Inside a suction duct on a laser cutter, this part separates the air way from three sliding gates, so that each gate opens or shuts one bay. The duct is 3,450 mm long with open ends, 232 mm high inside, with 4 mm radii in its folds; the gates' rear faces run 133 mm in front of its back wall and should be drawn shut by the suction. Each gate covers heights of 6 to 152 mm above the duct's floor and has three openings, 90 mm wide, 115 mm high and 200 mm apart, centred 77.3 mm up; when open, the middle ones stand 855, 1,905 and 2,955 mm from the duct's rear end, and a stroke of 100 mm shuts them. The outlet has a bore of 196 mm, the air carries dust and sparks, and the yearly need is 100.

Nine windows in one flat wall do the work, three for each gate and the same size as the gate's own. One open bay then has 3 x 90 x 115 mm = 310 cm², against 302 cm² in the outlet, so the windows do not choke the flow.

After its 100 mm stroke, the 110 mm of gate beside each opening covers a 90 mm window with 10 mm to spare on each side. The gate overlaps by 13.8 mm below the windows and by 17.2 mm above them. The wall's face stands 2 mm behind the gates, which lets them slide freely until suction pulls them flat against it. For that the face has no rims or folds around the windows.

The wall is 2 mm DC01, laser-cut and folded once at each end. The two returns are 131 mm deep and close the duct's open ends, so no separate end plates are needed. Their rear corners have a 4 mm radius to sit in the duct's folds.

CAD program (OpenSCAD, mm):

```openscad
// Fume wall. The duct's rear end is at x = 1070, its floor at z = 76 and the inside of its back wall at y = 908;
// x runs to the front, y to the back wall and z up.

$fn = 96;
eps = 0.1;

SKIN = 2;
BED_X0 = 200;
BED_X1 = 4700;
BED_MID = (BED_X0 + BED_X1) / 2;
LEG_PITCH = 1050;
LEG_XS = [for (k = [-2:2]) BED_MID + k * LEG_PITCH];
BAY_XS = [for (k = [0:3]) LEG_XS[k] + LEG_PITCH / 2];
CROSS_Z0 = 310;
FUME_X0 = 1070;
FUME_X1 = 4520;
FUME_Y0 = 765;
FUME_Y1 = 910;
FUME_Z0 = 74;

ROUND_STROKE = 100;
ROD_NUT = 33;
GATE_T = 4;
GATE_NECK = 30;
WINDOW_W = 90;
WINDOW_H = 115;
FUME_R = 4;
GATE_PLAY = 2;
GATE_Y = FUME_Y0 + SKIN + FUME_R;
FUME_WALL_Y = GATE_Y + GATE_T + GATE_PLAY;
WINDOW_XS = [for (k = [0:2]) GATE_NECK + 30 + WINDOW_W / 2 + 2 * k * ROUND_STROKE];  // from the gate's rear end
DAMPER_XS = [for (k = [1:3]) BAY_XS[k] - WINDOW_XS[1] - ROD_NUT - ROUND_STROKE];

WINDOW_SEAL_T = 3.3;
DRAWER_Z0 = 150;
WINDOW_Z = DRAWER_Z0 + WINDOW_SEAL_T;

back = FUME_Y1 - SKIN;
z0 = FUME_Z0 + SKIN;
z1 = CROSS_Z0 - SKIN;

module rectangle(u0, u1, v0, v1, radius) {
    offset(r = radius) offset(delta = -radius)
        translate([u0, v0]) square([u1 - u0, v1 - v0]);
}

module fume_windows(x, y0, y1, z) {
    for (u = WINDOW_XS)
        translate([0, y1 + eps, 0]) rotate([90, 0, 0])
            linear_extrude(y1 - y0 + 2 * eps)
                rectangle(x + u - WINDOW_W / 2, x + u + WINDOW_W / 2,
                          z - WINDOW_H / 2, z + WINDOW_H / 2, 8);
}

// The folded sheet, open at the back and left long there for trimming.
module folded_sheet() {
    translate([0, 0, z0 - eps]) linear_extrude(z1 - z0 + 2 * eps)
        difference() {
            rectangle(FUME_X0, FUME_X1, FUME_WALL_Y, back + 10, 2 * SKIN);
            rectangle(FUME_X0 + SKIN, FUME_X1 - SKIN, FUME_WALL_Y + SKIN, back + 20, SKIN);
        }
}

difference() {
    intersection() {
        folded_sheet();
        translate([FUME_X0 - eps, 0, 0]) rotate([90, 0, 90])
            linear_extrude(FUME_X1 - FUME_X0 + 2 * eps)
                rectangle(FUME_Y0, back, z0, z1, FUME_R);
    }
    for (x = DAMPER_XS)
        fume_windows(x + ROD_NUT + ROUND_STROKE, FUME_WALL_Y, FUME_WALL_Y + SKIN, WINDOW_Z);
}
```
